A switch is charged by swinging a handle through 120°. Inside, a flat driver on the handle's shaft must meet a fixed stop at both ends of that swing. Depths are from the inner face of the mechanism's front plate.

- The driver sweeps the space from 3.2 to 11.2 mm. Its flanks are cut for a round stop of 12 mm, 31 mm from the shaft's axis.
- The plate is 4 mm thick and has a 12 mm hole there.
- Other levers pass from 12 mm on. Round the shaft a bearing flange, 36 mm across, lies on the same face.
- Outside the plate 26 mm are free.
- A person may lean on the handle with 500 N at 0.447 m. That is 224 Nm / 30.4 mm = 7.4 kN on the stop, from either side, and it must not tilt.
- 800 a year, for a dry but unheated room with some condensation.

The stop stands out from a plate of only 4 mm, so the danger is tilting rather than shear. A collar of 20 × 3 mm therefore lies on the plate's inner face, and an M10 nut outside draws it tight. The collar clears the bearing's flange by 3 mm and the driver by 0.2.

The driver's force acts about 6.9 mm from the plate. To tip the collar over its edge it must stretch the stud with 7.4 kN × 6.9 / 10 = 5.1 kN, or 110 MPa in the 7.7 mm undercut behind the thread.

The stop itself is 12 mm across and 8 long. It ends at 11 mm, short of the next levers. At the collar it sees 7.4 kN × 3.9 mm / 170 mm³ = 170 MPa, with a shock each time the handle comes home. That calls for 42CrMo4, turned and blackened. A seat of 11.98 mm fits the plate's hole closely and takes the side load off the thread.

The part in OpenSCAD (millimetres):

```openscad
// Driver stud. The thread's end lies at z = 0 and the plate's inner face at z = 17; depths count upward from there.

$fn = 96;

TIGHT = 0.02;
PLAY = 0.2;  // between the collar and the driver
FRONT_PLATE_Y = -52;
PLATE_T = 4;
CRANK_T = 8;
DRIVER_Y = -40.8;
STOP_SEAT = 12;
DRIVER_STUD_D = 12;
STUD_THREAD_L = 13;

// The height at which run i begins.
function run_z(runs, i) = i == 0 ? 0 : run_z(runs, i - 1) + runs[i - 1][1];

// The profile of a stepped shaft from [diameter, length] runs, with a chamfer at each end.
function steps(runs, lead = 0.5) =
    let (
        n = len(runs),
        first = runs[0][0] / 2,
        last = runs[n - 1][0] / 2,
        z = run_z(runs, n)
    )
    [
        [0, 0],
        [first - lead, 0],
        [first, lead],
        for (i = [1 : n - 1])
            each [[runs[i - 1][0] / 2, run_z(runs, i)], [runs[i][0] / 2, run_z(runs, i)]],
        [last, z - lead],
        [last - lead, z],
        [0, z]
    ];

module pin(runs) {
    rotate_extrude()
        polygon(steps(runs));
}

// Its nut draws its collar to the back of the front plate.
module front_stud(runs) {
    pin([
        [10, STUD_THREAD_L - 3],
        [7.7, 3.5],
        [STOP_SEAT - TIGHT, PLATE_T - 0.5],
        [20, DRIVER_Y - CRANK_T - PLAY - FRONT_PLATE_Y],
        each runs
    ]);
}

front_stud([[DRIVER_STUD_D, CRANK_T]]);
```
